This is the middle of a servo motor's housing: it holds the stator, joins the two end brackets and sheds heat. From the motor's mounting face, the front bracket ends at z = 19 mm with a 119 js6 spigot and the rear one begins at 81.5 with a 122 js6 spigot, both 4.5 long with O-rings; at each end four M6 screws at (59.5, 33.5) and its quarter turns reach up to 14 mm in, and the steel stator, 120.1 mm across (-0.02/+0.09), lies from z = 26 to 76, with a 3 mm pin at radius 59.3 and 60°, from z = 64 to 76, to carry 393 N. The frame warms by some 65 K under load, must stay inside a 130 mm square and must leave room for M8 socket heads on a 145 mm circle at the corners; 40,000 are needed a year.

The section is constant between the brackets, so I extrude it in 6063-T6, saw it and bore it.

- **Stator seat:** bored to 120 JS7 and shrunk on, with 0.06 to 0.21 mm of grip. The tightest gives 0.21/120 × 69,000 = 121 MPa at room temperature. Heat can use up the loosest grip, so a groove takes the pin.
- **Registers:** 118.92 and 121.92 H7, 0.08 under the spigots, because shrinking opens them. The step at z = 26 also stops the stator.
- **Outside:** a 126 mm barrel leaves 3 mm of wall over the stator. Eight rails reach the square's sides and leave its corners free for the M8 heads.
- **Rails:** four carry the M6 threads, 15.5 deep from each end, and have only shallow grooves. The other four are cut 8 mm deep into three fins each for cooling.

The part in build123d (millimetres):

```python
"""Frame."""

import math
from functools import cache
from build123d import *

TAPS = {"frame": (6, 1, 15.5, 19), "retainer": (4, 0.7, 9.5, 11.5), "earth": (4, 0.7, 10.4, 12), "bracket": (3, 0.5, 6.5, 8), "signal": (2.5, 0.45, 4.3, 5.3), "shield": (2.5, 0.45, 6, 7),
        "tip": (5, 0.8, 12, 15), "stub": (4, 0.7, 9, 12)}
SQUARE = 130
FRAME_FRONT = 19
FRAME_REAR = 81.5
BARREL_R = 63
RAIL_IN, RAIL_OUT, RAIL_RIB = 27.5, 38.5, 1.8
LEDGE_IN, LEDGE_TOP = 25, 60.5
SHALLOW_FLUTE, DEEP_FLUTE = 1.2, 8
BOLT_AT = (59.5, 33.5)
FRONT_REGISTER = 119
REAR_REGISTER = 122
REGISTER_UNDER = 0.08  # the frame's registers are bored under size; shrinking it onto the stator opens them to a transition fit on the spigots
SLOTS, SHEET, SHEETS, STACK_AT = 12, 0.5, 100, 26
STATOR_D = 120
STATOR_PIN_D = 3
STATOR_PIN_L = 12
STATOR_PIN_R = 59.3
STATOR_PIN_TOOTH = 2
HALF = SQUARE / 2
STACK = SHEET * SHEETS
STACK_END = STACK_AT + STACK
SEAT_END = STACK_END + 0.6
FRONT_BORE, REAR_BORE = FRONT_REGISTER - REGISTER_UNDER, REAR_REGISTER - REGISTER_UNDER


def polar(radius, angle):
    return radius * math.cos(math.radians(angle)), radius * math.sin(math.radians(angle))


def spun(point, angle):
    return polar(math.hypot(*point), math.degrees(math.atan2(point[1], point[0])) + angle)


def lean(height, angle):
    return height * math.tan(math.radians(angle))


BOLTS = [spun(BOLT_AT, 90 * k) for k in range(4)]
STATOR_PIN_AT = polar(STATOR_PIN_R, 360 / SLOTS * STATOR_PIN_TOOTH)


def outline(corners, plane=Plane.XY):
    """A face from corners (x, y), or (x, y, radius) where they are rounded."""
    with BuildSketch() as face:
        Polygon(*[corner[:2] for corner in corners], align=None)
        for x, y, radius in (corner for corner in corners if len(corner) == 3):
            fillet(face.vertices().sort_by_distance((x, y, 0))[0], radius)
    return plane * face.sketch


def half_section(corners, plane=Plane.XY):
    """The same from corners (radius, height), to be revolved about the plane's normal."""
    return outline(corners, Plane(plane.origin, x_dir=plane.x_dir, z_dir=-plane.y_dir))


def discs(points, diameter, plane):
    with BuildSketch() as faces:
        with Locations(*points):
            Circle(diameter / 2)
    return plane * faces.sketch


def level(z):
    return Plane.XY.offset(z)


def under(z):
    """The plane at z, looking toward the shaft's tip. Its y runs the other way."""
    return Plane((0, 0, z), x_dir=(1, 0, 0), z_dir=(0, 0, -1))


def flipped(points):
    return [(x, -y) for x, y in points]


@cache
def tapped_hole(diameter, pitch, thread, drilled):
    """The room of a blind tapped hole under z = 0, with the point of its drill."""
    core = (diameter - pitch) / 2
    with BuildPart() as hole:
        revolve(half_section([(0, 0), (diameter / 2, 0), (diameter / 2, -thread), (core, -thread), (core, -drilled), (0, -drilled - lean(core, 20))]), Axis.Z)
    return hole.part


def rail_corners(side):
    """A rail with the ledge beside it. Side 1 carries the screws."""
    corners = [(45, LEDGE_IN), (LEDGE_TOP, LEDGE_IN, 0.8), (LEDGE_TOP, RAIL_IN, 0.5), (HALF, RAIL_IN, 0.6), (HALF, RAIL_OUT, 0.6), (45, RAIL_OUT)]
    return [(x, side * y, *radius) for x, y, *radius in corners]


def housing_outline():
    """The barrel with its eight rails."""
    with BuildSketch() as section:
        Circle(BARREL_R)
        with PolarLocations(0, 4):
            add(outline(rail_corners(1)))
            add(outline(rail_corners(-1)))
        roots = section.vertices().filter_by(lambda v: abs(math.hypot(v.X, v.Y) - BARREL_R) < 0.01 and min(abs(v.X), abs(v.Y)) > 1)
        fillet(roots, 1)
    return section.sketch


def frame_profile():
    """The outside of the extrusion: the rails that take screws are fluted, the others cut into three fins."""
    flute = (RAIL_OUT - RAIL_IN - 3 * RAIL_RIB) / 2
    with BuildSketch() as section:
        add(housing_outline())
        for side, deep in ((1, SHALLOW_FLUTE), (-1, DEEP_FLUTE)):
            with PolarLocations(0, 4), Locations((HALF, side * (RAIL_IN + RAIL_OUT) / 2)), GridLocations(0, flute + RAIL_RIB, 1, 2):
                RectangleRounded(2 * deep, flute, 0.6, mode=Mode.SUBTRACT)
        mouths = section.vertices().filter_by(lambda v: abs(max(abs(v.X), abs(v.Y)) - HALF) < 0.01 and RAIL_IN + 1 < min(abs(v.X), abs(v.Y)) < RAIL_OUT - 1)
        fillet(mouths, 0.5)
    return section.sketch


def frame_bore_cut():
    """The stator's seat with its lead-in and shoulder, between two registers with a lead-in for their O-rings"""
    rear, seat, front = REAR_BORE / 2, STATOR_D / 2, FRONT_BORE / 2
    return [(rear + 0.5, FRAME_REAR), (rear, FRAME_REAR - 1), (rear, SEAT_END), (seat + 0.5, SEAT_END), (seat, SEAT_END - 1.5), (seat, STACK_AT),
            (front, STACK_AT), (front, FRAME_FRONT + 1), (front + 0.5, FRAME_FRONT)]


with BuildPart() as frame:
    extrude(level(FRAME_FRONT) * frame_profile(), FRAME_REAR - FRAME_FRONT)
    revolve(half_section([(0, FRAME_REAR), *frame_bore_cut(), (0, FRAME_FRONT)]), Axis.Z, mode=Mode.SUBTRACT)
    extrude(discs([STATOR_PIN_AT], STATOR_PIN_D, level(STACK_END - STATOR_PIN_L)), STATOR_PIN_L + 1, mode=Mode.SUBTRACT)  # the pin's groove, under a rail
    for plane, points in ((level(FRAME_REAR), BOLTS), (under(FRAME_FRONT), flipped(BOLTS))):
        with Locations(plane), Locations(*points):
            add(tapped_hole(*TAPS["frame"]), mode=Mode.SUBTRACT)

result = frame.part
```
